- Piston for a small hydraulic damper that brakes a prosthetic knee.
- Bore 25 mm. Heights are from the chamber's floor: the gland that closes the top is at 41.5 mm, and the bore begins to widen for a port at 36.7 mm.
- Stroke 31 mm. The seal must never reach the widened part.
- The rod is 10 mm thick and comes from above. It ends in a shoulder and an M8×1 stud, 8.5 mm long. With the rod fully out, the shoulder is at 40.5 mm.
- Seal: a PTFE-capped ring for a groove 20 mm in floor diameter and 2.2 mm wide.
- Up to 20 MPa from below, in mineral oil, at up to 181 mm/s.
- It is tightened on the rod from below.
- 2,000 a year are needed.

Chamber and stroke settle the length: 41.5 less 31 leaves 10.5 mm. I make the piston 9 mm long. With the rod out it stands from 31.5 to 40.5 mm, 1 mm short of the gland, and at the end of the stroke it stops about half a millimetre above the floor.

The seal groove sits low, from 33.7 to 35.9 mm. Its upper edge stays 0.8 mm below the point where the bore widens, so the PTFE never runs over an edge.

It is a round part, turned from 7075 and hard anodised to stand the sliding. The outside is 24.92 mm, which leaves 0.08 mm in the bore, and the ends are chamfered. The M8×1 thread runs the full length and takes the whole stud. Two 3 mm holes on a 14 mm pitch in the lower face take a pin spanner.

CAD program (build123d, mm):

```python
"""Piston. Heights are from the damper's lower pivot, 58.5 mm below the chamber's floor."""

import math
from collections import namedtuple
from build123d import *

BORE = 25
GROOVE_WIDTH = 2.7
GROOVE_DEPTH = 1.65
GLIDE_GROOVE = (2.5, 2.2)
PISTON_Z = (90, 99)
PISTON_SEAL_Z = 93.3
ROD_THREAD = 8
SPANNER_HOLES = (14, 3)
PITCH = {2: 0.4, 3: 0.5, 4: 0.7, 5: 0.8, 6: 1, 8: 1.25}


def slope(degrees):
    return math.tan(math.radians(degrees))


def outline(corners, grow=0):
    """A face of lines and arcs through corners (u, v, radius), grown by so much all round."""
    points = [Vector(*c[:2]) for c in corners]
    sense = math.copysign(1, sum(a.cross(b).Z for a, b in zip(points, points[1:] + points[:1])))
    bends = []
    for k, corner in enumerate(corners):
        a, b = (points[k] - points[k - 1]).normalized(), (points[(k + 1) % len(points)] - points[k]).normalized()
        turn = math.atan2(a.cross(b).Z, a.dot(b))
        tip = points[k] + Vector(a.Y + b.Y, -a.X - b.X) * (sense * grow / (1 + a.dot(b)))
        radius = max(corner[2] + grow * sense * math.copysign(1, turn), 0.3) if len(corner) > 2 else 0
        back = radius * abs(math.tan(turn / 2))
        bends.append((tip - a * back, tip + (b - a).normalized() * (radius / math.cos(turn / 2) - radius), tip + b * back) if radius else (tip,))
    edges = []
    for bend, following in zip(bends, bends[1:] + bends[:1]):
        if len(bend) == 3:
            edges.append(Edge.make_three_point_arc(*bend))
        if (following[0] - bend[-1]).length > 1e-6:
            edges.append(Edge.make_line(bend[-1], following[0]))
    return Face(Wire(edges))


def half_section(corners):
    """The section (radius, height) of a piece that is round about Z."""
    return Plane.XZ * outline(corners)


def peg(at, along, d, length, taper=0):
    """A cylinder, or a cone that narrows by the taper, from at along that way."""
    place = Plane(origin=at, z_dir=along)
    return Solid.make_cone(d / 2, d / 2 - length * slope(taper), length, place) if taper else Solid.make_cylinder(d / 2, length, place)


Drilling = namedtuple("Drilling", "at along d depth thread sink", defaults=(0, 0))  # thread: tapped depth; sink: countersink's diameter


def drilled(holes):
    """What those drillings take away."""
    tools = []
    for hole in holes:
        tools.append(peg(hole.at, hole.along, hole.d - (PITCH[hole.d] if hole.thread else 0), hole.depth))
        if hole.thread:
            tools.append(peg(hole.at, hole.along, hole.d, hole.thread))
        if hole.sink:
            tools.append(peg(hole.at, hole.along, hole.sink, (hole.sink - hole.d) / 2 + 0.1, 45))
    return tools


def groove(r, z, depth=GROOVE_DEPTH, width=GROOVE_WIDTH):
    """Corners of an O-ring groove in a wall that is drawn upward."""
    return [(r, z - width / 2), (r - depth, z - width / 2), (r - depth, z + width / 2), (r, z + width / 2)]


PISTON_HOLES = [Drilling((side * SPANNER_HOLES[0] / 2, 0, PISTON_Z[0]), (0, 0, 1), SPANNER_HOLES[1], SPANNER_HOLES[1]) for side in (-1, 1)]  # for a pin spanner

(low, top), r = PISTON_Z, BORE / 2 - 0.04
with BuildPart() as piston:
    revolve(half_section([(ROD_THREAD / 2, low), (r - 0.5, low), (r, low + 1), *groove(r, PISTON_SEAL_Z, GLIDE_GROOVE[0] - 0.04, GLIDE_GROOVE[1]), (r, top - 1), (r - 0.5, top), (ROD_THREAD / 2, top)]))
    add(drilled(PISTON_HOLES), mode=Mode.SUBTRACT)

result = piston.part
```
